A small castor carries the front of a toy vehicle and must swivel with very little force. Design its vertical stem.

Heights are from the ground, in mm. The stem turns in a plastic bore of 2.12, from 8.4 to 18.8. Below that it is fixed in a plastic fork, solid from 2.1 to 8, whose hole will be made to suit. Above the bore a flat plastic pad at 20.2 takes the thrust. There is room of 5 across under the pad. When the toy is picked up, the castor must not drop out.

The roller trails 8 behind the stem's axis. In the worst case it carries the whole toy, 5 N. The toy is used indoors, with some dust. We build 200,000 a year.

The trailing roller bends the stem: 5 N × 8 mm = 40 N mm, or 40 / 0.785 = 51 MPa in a 2 mm round. Soft steel carries that easily, and a headed pin is the cheapest form at this volume.

The head sits between bore and pad. It is 3.6 mm across, so it cannot fall through the bore, and 1 mm high. Its underside lies at 19.2 mm, which leaves 0.4 mm of play before it catches on the bore's edge when the toy is lifted.

The top tapers to a flat only 0.8 mm across. The thrust then acts close to the axis, where friction has almost no lever against swivelling.

The shank is 16 mm long. It ends at 3.2 mm, so 4.8 mm of it is pressed into the fork and 1.1 mm of plastic stays below it. The tip is tapered to enter the hole.

The part in CadQuery (millimetres):

```python
"""Castor stem. Origin under the head."""

import cadquery as cq

SWIVEL_L = 16
SWIVEL_HEAD = 3.6
SWIVEL_HEAD_H = 1
SHAFT = 2

r, head = SHAFT / 2, SWIVEL_HEAD / 2
stem = (
    cq.Workplane("XZ")
    .polyline([
        (0, SWIVEL_HEAD_H),
        (0.4, SWIVEL_HEAD_H),
        (head, SWIVEL_HEAD_H / 2),
        (head, 0),
        (r, 0),
        (r, 0.5 - SWIVEL_L),
        (r - 0.3, -SWIVEL_L),
        (0, -SWIVEL_L),
    ])
    .close()
    .revolve(360, (0, 0, 0), (0, 1, 0))
)

result = stem
```
